- Carries a conveyor roller between two rails, and slides endwise so that the roller can be fitted.
- Positions run along the axis from mid-length.
- Rails: inner faces at ±212.5 mm, 2 mm thick, round holes of 8.2 to 8.5 mm, 30 mm free outside.
- Two hardened sleeves, bore 8.2 mm, lie from 191 to 212 mm on each side. Their inner faces are flat from 8.6 to 14.9 mm diameter. The axle enters both from inside.
- At rest it stops against the left sleeve's inner face, with both ends equally far out. Pushed from the left, that end must come flush with its sleeve.
- A spring, 8.7 mm bore and 10.5 mm outside, presses on the right sleeve's inner face. Its other end needs a seat on the axle at +163 mm. Force: 7.6 to 17 N.
- Load: 250 N at ±201.5 mm.
- Dry halls; 50,000 a year.

An 8 mm bright bar fits the holes and sleeves as drawn, so I only saw, face, chamfer and oil it. At 446 mm long it stands 11 mm out of each sleeve: through the rail with 1 mm of end play, and still 8 mm beyond it.

The stop and the spring seat need shoulders. Turning them would mean starting from bar over 12 mm thick. Instead, one die stroke pinches two pairs of ears out of the bar. They measure 12.6 mm across the tips, so they bear on the sleeve's flat face and behind the spring's full width. Each is 2 mm thick and 4 mm long, about the metal that the dents displace. Their working faces lie at −191 and +163 mm, and the bar under the spring stays round to guide it.

At the pinch, ears left out, 250 N × 12 mm over 22 mm³ gives 136 MPa at the worst angle, within mild steel.

The model, in build123d:

```python
"""Axle. Plain bar with two pinches: return stop and spring seat."""

from build123d import *

OVER_HUBS = 424  # 1 of play between rails 425 apart
AXLE_D = 8  # EN 10278 bright bar h9, for rail holes of 8.2 to 8.5
AXLE_L = 446
AXLE_CHAMFER = 0.5
EAR_T, EAR_L, EAR_R = 2, 4, 0.5  # ears pinched from the bar's sides
EAR_ROOTS, EAR_TIPS = 4.5, 12.6  # widths across the bar
SPRING_FITTED = 28
HUB_TOP = 10.5
BALL_PLANE = OVER_HUBS / 2 - HUB_TOP
HUB_INSIDE = BALL_PLANE - HUB_TOP
SPRING_SEAT = HUB_INSIDE - SPRING_FITTED


def axle_bar():
    """The chamfered bar before pinching."""
    with BuildPart() as bar:
        Cylinder(AXLE_D / 2, AXLE_L)
        chamfer(bar.edges().filter_by(GeomType.CIRCLE), AXLE_CHAMFER)
    return bar.part


bar = axle_bar()
with BuildPart() as axle:
    add(bar)
    for start in (-HUB_INSIDE, SPRING_SEAT - EAR_L):
        with BuildSketch(Plane.XY.offset(start)):
            with GridLocations(0, EAR_ROOTS + AXLE_D, 1, 2):
                Rectangle(AXLE_D, AXLE_D)
        extrude(amount=EAR_L, mode=Mode.SUBTRACT)
        with BuildSketch(Plane.XY.offset(start)):
            RectangleRounded(EAR_T, EAR_TIPS, EAR_R)
        extrude(amount=EAR_L)

result = axle.part
```
